- Takes the suction fan's exhaust of a cleaning robot down through the chassis plate and turns it toward the rear, into a silencer.
- Datum: the underside of the 8 mm steel plate, at the axis of the hole.
- Above: a hose for 38 mm tube comes straight down. Its cuff grips 20 mm, and a hand needs about 25 mm under it.
- Below: a silencer, 60 mm across, with a socket for 38 mm tube, 22 mm deep. It points rearward, and must hang at least 20 mm clear of the plate and stay within 100 mm below it.
- The silencer's socket may start at most 130 mm behind the hole.
- The part alone carries the silencer, 60 g. Damp air, splashes from below.
- 2,000 a year.

Both neighbours fit 38 mm tube, so the part is one piece of it: stainless steel 304 with a 2 mm wall, bent once through 90°, welded into the plate and powder coated with it. A moulded elbow would need its own tool and a flange.

S235, like the plate, would not suit the damp air inside. Powder reaches only a few centimetres into each end of the tube, so an S235 bore stays bare round the bend and rusts. Stainless steel needs no coat there. It is welded to the plate's mild steel with 309L filler, and the powder covers the tube and the weld outside.

The bend's radius is 57 mm, one and a half diameters, which a tube bender forms without flattening the bore much. The two straight legs are also 57 mm, so the bender can grip them.

The upper leg passes through the 8 mm plate and stands 49 mm above it. With 20 mm inside the cuff, 29 mm remain for a hand. The bend begins right at the plate's underside, which keeps the part shallow: the lower leg's axis is 57 mm down. The silencer then clears the plate by 57 − 30 = 27 mm and ends 87 mm below it.

The lower leg ends 114 mm behind the hole, with far more straight tube than the 22 mm socket needs.

The part in CadQuery (millimetres):

```python
"""Exhaust stub, of stainless steel 304 tube. z = 0 is its upper end; it bends toward the rear."""

import cadquery as cq

PIPE_D = 38
PIPE_BEND = 57
TUBE_WALL = 2
EXHAUST_LEG = 1.5 * PIPE_D

reach = EXHAUST_LEG + PIPE_BEND
path = (
    cq.Workplane("YZ")
    .moveTo(0, 0)
    .lineTo(0, -EXHAUST_LEG)
    .tangentArcPoint((PIPE_BEND, -reach), relative=False)
    .lineTo(reach, -reach)
)
stub = (
    cq.Workplane("XY")
    .circle(PIPE_D / 2)
    .circle(PIPE_D / 2 - TUBE_WALL)
    .sweep(path)
)

result = stub
```
